A kettle's boil-dry disc hangs by a thin tongue from a steel plate, close under the heater. This part holds it there. z = 0 is the tongue's face toward the heater.

- Tongue: 0.25 mm thick, 5.2 mm wide, hole 2.1 mm.
- Plate: 0.8 mm thick behind the tongue, hole 2.1 mm, at the bottom of a recess 4.4 mm across and 1 mm deep.
- Heater: its face is 0.45 mm from the tongue and must not be touched.
- Load: the disc pushes a rod 11.8 mm away with about 2 N each time it snaps.
- Temperature: 125 °C and above in a dry boil.
- 2,000,000 a year, as each set has two discs.

Only 0.45 mm separates the tongue from the heater, so the head must be flat. I make it 0.35 mm high, which leaves 0.1 mm, and 3.6 mm across, so that it spreads its grip over most of the 5.2 mm tongue.

The shank is 2 mm. The rod's 2 N tips the disc about the far edge of the seat, 2.2 mm beyond the rivet, so it acts at 14 mm. That is 28 N·mm; over 2.2 mm it pulls the rivet with about 12.7 N, or 4 MPa in the shank. Strength is no issue; a tight grip is.

Mild cold-heading steel, C10C, is headed in one blow and zinc plated. The tail is upset behind the plate to a head 3 mm across and 0.5 mm high, which stays inside the 1 mm recess.

The model, in CadQuery:

```python
"""Blade rivet."""

import cadquery as cq

PLATE_T = 0.8
BLADE_T = 0.25
RIVET_D = 2


def tail(d, grip, done):
    """Section of a rivet's shank below z = 0, upset under the grip once done."""
    r, head_r, head_h = d / 2, 0.75 * d, 0.25 * d
    if done:
        return [(0, -grip - head_h), (head_r, -grip - head_h), (head_r, -grip), (r, -grip), (r, 0)]
    end = -grip - head_h * (head_r / r) ** 2
    return [(0, end), (r, end), (r, 0)]


def rivet_section(done):
    r, h = 0.9 * RIVET_D, 0.175 * RIVET_D
    return tail(RIVET_D, BLADE_T + PLATE_T, done) + [(r, 0), (r, h - 0.2), (r - 0.2, h), (0, h)]


done = True
section = rivet_section(done)
sweep = 360

result = cq.Workplane("XZ").polyline(section).close().revolve(sweep, (0, 0, 0), (0, 1, 0))
```
